The dirty-water tank of a floor scrubber is also its upper bodywork. It holds 65 L under 0.14 bar of suction.

Datum: its floor's underside, on the centre line, 320 mm ahead of the rear wall; x rearward, y right, in mm.

- Pipes through the floor: suction 50 at (−74, 0), inlet 40 at (26, 40), both rising inside; drain 32 at (244, −205); float switch 22 at (70, −160).
- Two hinges along the left edge, M6, screws at y −279, x −192 and 72, and 42 either side of each. People tilt it from the right by hand.
- Two steel stiffeners under the floor at y ±110, each on eight M6 points 80 apart, centred on x 6.
- A filler cap below, 72 across at (246, 300), needs room for a hand.
- Under the floor, all on M6: the suction motor on three points, 83 from its pipe's axis, one of them straight ahead; a hose elbow at inlet and drain, each on two points 33 left and right of the hole; a gas spring's bracket at (−276, −175), on two points 20 left and right of that; cable ties at (0, −215) and (−170, −175).
- On the roof: a lid, on a flat seat 252 long that rises 19° to the rear, with a frame on four M6 points, 160 × 252 apart; a beacon at (−358, 0) on two M6 points 64 apart, whose cable runs in a tube 25 across, square to the roof and out through the floor.
- A strip across the foot of the rear slope, on two M6 points 240 apart.
- A neighbour's face ahead leans 29° forward, from x −324 at the floor's level.
- Room: 850 long, 620 wide, 450 high.
- Rinsed daily; knocked; 300 a year.

A hollow body of this size, without seams, at 300 a year points to rotational moulding in polyethylene. It shrugs off knocks, and the mould is cheap. Detergent can crack polyethylene that is under load, so the powder must be a grade that resists stress cracking.

Suction loads the walls inward. The roof is a rounded ridge, which resists that by its shape. The floor has to be flat: between stiffeners 220 mm apart, 7 mm of wall sees 0.014 × 220² / (2 × 7²), about 7 MPa, which polyethylene bears.

The slope at the rear can't stay plain. It is flat too, and about 290 mm high on the centre line, where the same sum would give 0.014 × 290² / (2 × 7²), about 12 MPa. That is over half of polyethylene's yield, too much for hours of suction every day. So two upright grooves stiffen the slope, 40 mm wide and 20 mm deep, at y ±70. They leave flats at most 210 mm wide, which see about 6 MPa. They pass under the strip and run out at the rear wall, so that no water stands in them.

Every M6 point is a blind boss for a brass insert, formed by a core pin, so no screw can leak. Holes for pipes, drain and switch are drilled afterwards in a jig.

An opening of 184 × 210 mm in the roof lets an arm in for rinsing. The right flank has a scallop over the filler cap and a finger recess at the bottom edge for tilting. The front wall leans with its neighbour. Edges are well rounded, because the powder gathers in corners.

The part in build123d (millimetres):

```python
"""Recovery tank. z = 0 is the ground, 670 under the underside of the tank's floor; x and y are the brief's."""

import math
from functools import cache
from build123d import *

FORE, AFT, LEFT, RIGHT, DOWN, UP = (Vector(v) for v in ((-1, 0, 0), (1, 0, 0), (0, -1, 0), (0, 1, 0), (0, 0, -1), (0, 0, 1)))
SIDES = (-1, 1)
CUT, KEEP = Mode.SUBTRACT, Mode.INTERSECT
TANK_WALL, RECOVERY_WALL, TANK_EDGE, TANK_COVE, CREASE_R = 6, 7, 10, 6, 16
CORNER_SHARE = 0.85  # of the wall comes off an edge's radius inside, as the powder gathers in corners
NOSE_X, TAIL_X, BODY_Y, NOSE_R, NOSE_CORNER = -695, 320, 305, 480, 170
SEAM_X, SEAM_Z, SEAM_GAP, SEAM_LEAN = -322, 666, 4, 29
ROOF = ((-730, 680, 585, 0.8), (-640, 754, 642, 0.8), (-550, 828, 680, 0.7), (-450, 910, 700, 0.55), (-350, 978, 722, 0.65), (-250, 1018, 748, 0.9),
        (-150, 1044, 778, 1.2), (-50, 1068, 814, 1.3), (50, 1084, 857, 1.4), (150, 1091, 903, 1.4), (250, 1090, 950, 1.4), (350, 1085, 998, 1.4))
LID_X = -146
LID_Z = 922
LID_SLOPE = 19
LID_L = 252
BEAM_AT = (6, 110)
BEAM_PITCH = 80
TANK_Z = SEAM_Z + SEAM_GAP
SHOULDER = (TAIL_X, 852)
SHOULDER_LEAN = 38
GROOVE_Y, GROOVE_SIZE = 70, (40, 230, 20)  # grooves that stiffen the rear slope: width, reach above the strip's middle, depth
SCOOP_AT, SCOOP_R = (-176, 0, 1082), 70
MOUTH = (-30, 184, 210, 30)  # recovery tank opening: middle x, length, width, corner
WELL_Y = 254
SHELF_Z = 582
WEB_X = (-190, -138)
HINGE_X = (-192, 72)
HINGE_SCREW_Y = -279
FILLER_AT = (246, 300)
SCALLOP_R = 52
SCALLOP_Z = 800
FINGER_X = -6
FINGER_SIZE = (110, 22, 24)
BEACON_X = -358
PAN_T = 6
REAR_X = 326
WALL_X = REAR_X - PAN_T
BRIDGE_Z = 482
DECK_X = -320
CLEVIS_HOLE = 20
HOIST_Z = (245, 440)
HOSE_Y = 205
INLET_AT, FAN_AT, DRAIN_AT, FULL_SWITCH_AT = (26, 40), (-74, 0), (244, -HOSE_Y), (70, -160)
INLET_PIPE, FAN_PIPE, ELBOW_HOLE = (40, 2.5, 300), (50, 3, 250), 33  # pipes: diameter, wall, length
EMPTY_SWITCH_AT = (150, 400)
CONDUIT_D = 25
STAY_X, STAY_Y = -276, (215, -175)


def tan(angle):
    return math.tan(math.radians(angle))


def polar(radius, angle, z=0):
    return Vector(radius * math.cos(math.radians(angle)), radius * math.sin(math.radians(angle)), z)


def at(point, way=UP, across=None):
    """The place whose z runs along way, and whose x runs along across."""
    return Plane(Vector(point), x_dir=across, z_dir=way).location


def grid(middle, a, b):
    """The four corners middle +- a +- b."""
    return [Vector(middle) + Vector(a) * i + Vector(b) * j for i in SIDES for j in SIDES]


def pair(middle, a):
    return [Vector(middle) + Vector(a) * i for i in SIDES]


def seam_x(z):
    return SEAM_X - (z - SEAM_Z) * tan(SEAM_LEAN)


def outline(points, inset=0):
    """A face through corners (u, v) or (u, v, radius), with its sides moved to their left by inset."""
    corners = [Vector(*p[:2]) for p in points]
    edges, ends = [], []
    for k, p in enumerate(points):
        a, b = (corners[k] - corners[k - 1]).normalized(), (corners[(k + 1) % len(points)] - corners[k]).normalized()
        turn = math.atan2(a.cross(b).Z, a.dot(b))
        corner = corners[k] + Vector(-a.Y - b.Y, a.X + b.X) * (inset / (1 + a.dot(b)))
        run = (p[2] - inset * math.copysign(1, turn)) * abs(math.tan(turn / 2)) if len(p) > 2 else 0
        ends.append((corner - a * run, corner + b * run))
        if run:
            edges.append(Edge.make_tangent_arc(ends[-1][0], a, ends[-1][1]))
    edges += [Edge.make_line(ends[k - 1][1], ends[k][0]) for k in range(len(ends)) if (ends[k - 1][1] - ends[k][0]).length > 1e-6]
    face = Face(Wire(edges))
    return face if face.normal_at().Z > 0 else -face


def prism(face, axis, start, end):
    """A face drawn in y-z, x-z or x-y, extruded along the third axis."""
    plane, way = {"x": (Plane.YZ, AFT), "y": (Plane.XZ, RIGHT), "z": (Plane.XY, UP)}[axis]
    return Solid.extrude(Pos(way * start) * (plane * face), way * (end - start))


def pad(face, axis, start, end, mode=Mode.ADD):
    add(prism(face, axis, start, end), mode=mode)


def turned(profile, mode=Mode.ADD):
    """Revolves corners (diameter, z) about z."""
    revolve(Plane.XZ * outline([(p[0] / 2, *p[1:]) for p in profile]), Axis.Z, mode=mode)


def oblong(length, width, r, inset=0):
    return outline([(i * length / 2, j * width / 2, r) for i, j in ((-1, -1), (1, -1), (1, 1), (-1, 1))], inset)


def bow(front, half, crown, corner, back, inset=0):
    """A plan with a crowned front, round corners and straight flanks."""
    front, half, crown, corner = front + inset, half - inset, crown - inset, corner - inset
    a = math.asin((half - corner) / (crown - corner))
    x1, y1, x2 = front + crown * (1 - math.cos(a)), crown * math.sin(a), front + crown - (crown - corner) * math.cos(a)
    edges = [Edge.make_three_point_arc((x1, y1), (front, 0), (x1, -y1)), Edge.make_line((back, -half), (back, half))]
    for s in SIDES:
        edges += [Edge.make_tangent_arc((x2, s * half), FORE, (x1, s * y1)), Edge.make_line((x2, s * half), (back, s * half))]
    return Face(Wire(edges))


@cache
def roof(rows, inset):
    """A ridge with straight flanks and a round top, or the surface that lies inset under it."""
    if inset:
        skin, steps = roof(rows, 0), [k / 24 for k in range(25)]
        depth = inset * math.copysign(1, skin.normal_at().Z)
        points = [[skin.position_at(u, v) - skin.normal_at(u, v) * depth for v in steps] for u in steps]
    else:
        points = [[Vector(x, BODY_Y * k / 7, ridge - (ridge - flank) * (math.hypot(k / 7, c) - c) / (math.hypot(1, c) - c)) for k in range(-8, 9)]
                  for x, ridge, flank, c in rows]
    return Face.make_surface_from_array_of_points(points, tol=0.02, min_deg=3)


def sharp(part):
    """The edges at which two faces meet at an angle."""
    sides = {}
    for face in part.faces():
        for edge in face.edges():
            sides.setdefault(edge, []).append(face)
    return [e for e, f in sides.items() if len(f) == 2 and f[0].normal_at(e @ 0.5).get_angle(f[1].normal_at(e @ 0.5)) > 5]


def on_roof(rows, x, y):
    point, normal = roof(rows, 0).find_intersection_points(Axis((x, y, 0), UP))[0]
    return at(point, normal * math.copysign(1, normal.Z), RIGHT.cross(normal * math.copysign(1, normal.Z)))


def spot(place, x=0, y=0, z=0):
    return (place * Pos(x, y, z)).position


def way_of(place, x=0, y=0, z=1):
    return spot(place, x, y, z) - place.position


def drilled(groups, depth):
    """Holes that go in against the z of each place; a group is (places, diameter)."""
    add([seat * Solid.make_cylinder(d / 2, depth + 2, Plane((0, 0, -depth))) for seats, d in groups for seat in seats], mode=CUT)


def raised(seats, z):
    return [seat * Pos(0, 0, z) for seat in seats]


def within(seats, points):
    return [seat * Pos(Vector(p)) for seat in seats for p in points]


FLIP = Rot(180, 0, 0)
LID = Pos(LID_X, 0, LID_Z) * Rot(0, -LID_SLOPE, 0)
BEACON = on_roof(ROOF, BEACON_X, 0)
BEACON_HOLES = pair((0, 0), (32, 0))
BEACON_SCREWS = within([BEACON], BEACON_HOLES)
BEACON_WAY = (BEACON.position.Z - TANK_Z) / way_of(BEACON).Z  # its conduit runs square to the roof, down to the tank's floor
STRIP = at((TAIL_X - 20 * tan(SHOULDER_LEAN), 0, SHOULDER[1] + 20), (1, 0, tan(SHOULDER_LEAN)), RIGHT)
STRIP_SCREWS = within([STRIP], pair((0, 0), (120, 0)))
MOUTH_SCREWS = within([LID], grid((LID_L / 2, 0), (80, 0), (0, 126)))
HINGES = [Pos(x, -BODY_Y, SEAM_Z + SEAM_GAP / 2) for x in HINGE_X]
HINGE_HOLES = [(x, BODY_Y + HINGE_SCREW_Y) for x in (-42, 0, 42)]
HINGE_SCREWS = within(HINGES, HINGE_HOLES)
LEVEL_SWITCHES = [at((WEB_X[0], *EMPTY_SWITCH_AT), FORE), at((*FULL_SWITCH_AT, TANK_Z), DOWN)]
FAN = at((*FAN_AT, TANK_Z), DOWN, AFT)
FAN_EARS = [polar(83, a) for a in (60, 180, 300)]
ELBOWS = [Pos(*DRAIN_AT, TANK_Z), Pos(*INLET_AT, TANK_Z)]
ELBOW_SCREWS = [seat * FLIP for seat in within(ELBOWS, pair((0, 0), (0, ELBOW_HOLE)))]
BEAMS, BEAM_HOLES = [at((BEAM_AT[0], s * BEAM_AT[1], TANK_Z), DOWN, RIGHT) for s in SIDES], [(0, (k - 3.5) * BEAM_PITCH) for k in range(8)]
BEAM_SCREWS = within(BEAMS, BEAM_HOLES)
CLEVISES = [at((DECK_X, 0, BRIDGE_Z), DOWN, AFT), at((WALL_X, 0, HOIST_Z[1]), FORE, UP), at((STAY_X, STAY_Y[0], SHELF_Z), UP, LEFT), at((STAY_X, STAY_Y[1], TANK_Z), DOWN, LEFT)]
CLEVIS_SCREWS = within(CLEVISES, pair((0, 0), (CLEVIS_HOLE, 0)))
TANK_MOUNTS = [*(at((x, s * WELL_Y, z), LEFT * s, AFT) for s in SIDES for x, z in ((220, 560), (70, 530), (-90, 590))),
               at((150, -WELL_Y, 600), RIGHT, AFT), at((0, -215, TANK_Z), DOWN, AFT), at((-170, -175, TANK_Z), DOWN, RIGHT)]


@cache
def hull(inset):
    with BuildPart() as p:
        pad(bow(NOSE_X, BODY_Y, NOSE_R, NOSE_CORNER, TAIL_X + 20, inset), "z", 0, 1200)
        extrude(roof(ROOF, inset), 900, dir=UP, mode=CUT)
        fillet([e for e in sharp(p.part) if e.center().Z > SEAM_Z and e.center().X < TAIL_X], CREASE_R - inset)
    return p.part


def capsule(x, y, r, z0, z1, end):
    """An upright round bar with rounded ends, whose seam faces the tank's middle."""
    return Pos(x, y) * Rot(0, 0, -90) * ring((0, z0), (2 * r, z0, end), (2 * r, z1, end), (0, z1))


@cache
def recovery_body(inset):
    side = [(seam_x(TANK_Z) + SEAM_GAP, TANK_Z, 40), (TAIL_X, TANK_Z, 12), (*SHOULDER, 30), (TAIL_X - 300 * tan(SHOULDER_LEAN), SHOULDER[1] + 300),
            (seam_x(1150) + SEAM_GAP, 1150)]
    seat = [(LID_L + 5, 140), (LID_L, 0, TANK_COVE), (0, 0, TANK_COVE), (-5, 140)]
    scallop = capsule(FILLER_AT[0], BODY_Y + 1, SCALLOP_R + inset, 600, SCALLOP_Z + inset, 40 + inset)  # room over the filler
    length, depth, height = (size + inset for size in FINGER_SIZE)
    recess = Solid.make_box(length + inset, 2 * depth, 2 * height, Plane((FINGER_X - (length + inset) / 2, BODY_Y - depth, TANK_Z - height)))  # by which the tank is tilted
    width, reach, sink = (size + inset for size in GROOVE_SIZE)
    grooves = [STRIP * Solid.make_box(width + inset, reach + 80, 2 * sink, Plane((s * GROOVE_Y - (width + inset) / 2, -80, -sink))) for s in SIDES]  # they run out at the rear wall, and drain
    edge = TANK_EDGE - CORNER_SHARE * inset
    with BuildPart() as p:
        add(hull(inset))
        pad(outline(side, inset), "y", -400, 400, KEEP)
        fillet(sharp(p.part), edge)
        add(LID * prism(outline(seat, inset), "y", -400, 400), mode=CUT)
        fillet(sharp(p.part), edge)
        add([scallop, *(cut.fillet(TANK_COVE + inset, cut.edges()) for cut in (recess, *grooves))], mode=CUT)
        add(at(SCOOP_AT, RIGHT, UP) * Solid.make_sphere(SCOOP_R + inset), mode=CUT)  # finger scoop ahead of the lid
        fillet(sharp(p.part), edge - 1.5)
    return p.part


INSERT_D = 12
INSERT_L = 13
MELT_ROOM = 3
DOME_R = 5.5
BOSS_ROOT = {TANK_WALL: (0.7, 3, 0.3), RECOVERY_WALL: (0, 2.4, 1)}  # the powder gathers at a boss's root: flare, radius and run-out, by wall
SWITCH_D = 22
RECOVERY_INSERTS = [*raised([seat * FLIP for seat in HINGE_SCREWS], -SEAM_GAP / 2), *CLEVIS_SCREWS[6:], *within([FAN], FAN_EARS), *ELBOW_SCREWS, *BEAM_SCREWS,
                    *MOUTH_SCREWS, *STRIP_SCREWS, *BEACON_SCREWS, *TANK_MOUNTS[-2:]]
RECOVERY_SEATS = {INSERT_L: RECOVERY_INSERTS}
BEACON_WAYS = [([BEACON, BEACON * Pos(0, 0, -BEACON_WAY - 8) * FLIP], CONDUIT_D)]
RECOVERY_HOLES = (([at((*INLET_AT, TANK_Z), DOWN)], INLET_PIPE[0]), ([FAN], FAN_PIPE[0]), ([ELBOWS[0] * FLIP], 32), (LEVEL_SWITCHES[1:], SWITCH_D))


def mouth():
    return Pos(MOUTH[0], 0) * oblong(*MOUTH[1:])


def core_pin(length):
    """Forms the pocket for an insert of that length."""
    z = -length - MELT_ROOM
    return ring((0, z), (INSERT_D, z, DOME_R), (INSERT_D, 2), (0, 2))


def insert_boss(length, wall):
    d, z, (flare, root, run_out) = INSERT_D + 2 * wall, -length - MELT_ROOM - wall, BOSS_ROOT[wall]
    return ring((0, z), (d - 0.5, z, 5 + wall), (d + flare, -wall, root), (d + 8, run_out - wall), (d, 0), (0, 0))


def mould_room(body, seats):
    return body(0) - [place * core_pin(length) for length in seats for place in seats[length]]


def moulded(body, wall, seats):
    """The wall closes over each core pin in a blind boss, so that no insert pierces it."""
    return mould_room(body, seats) - (body(wall) - [place * insert_boss(length, wall) for length in seats for place in seats[length]])


@cache
def ring(*profile):
    with BuildPart() as p:
        turned(profile)
    return p.part


shell = moulded(recovery_body, RECOVERY_WALL, RECOVERY_SEATS)
with BuildPart() as p:
    add(shell)
    add(prism(mouth(), "z", 900, 1100) & LID * Solid.make_box(400, 400, 30, Plane((-50, -200, -20))), mode=CUT)
    drilled(RECOVERY_HOLES, RECOVERY_WALL + 2)
    drilled(BEACON_WAYS, 26)

result = p.part
```
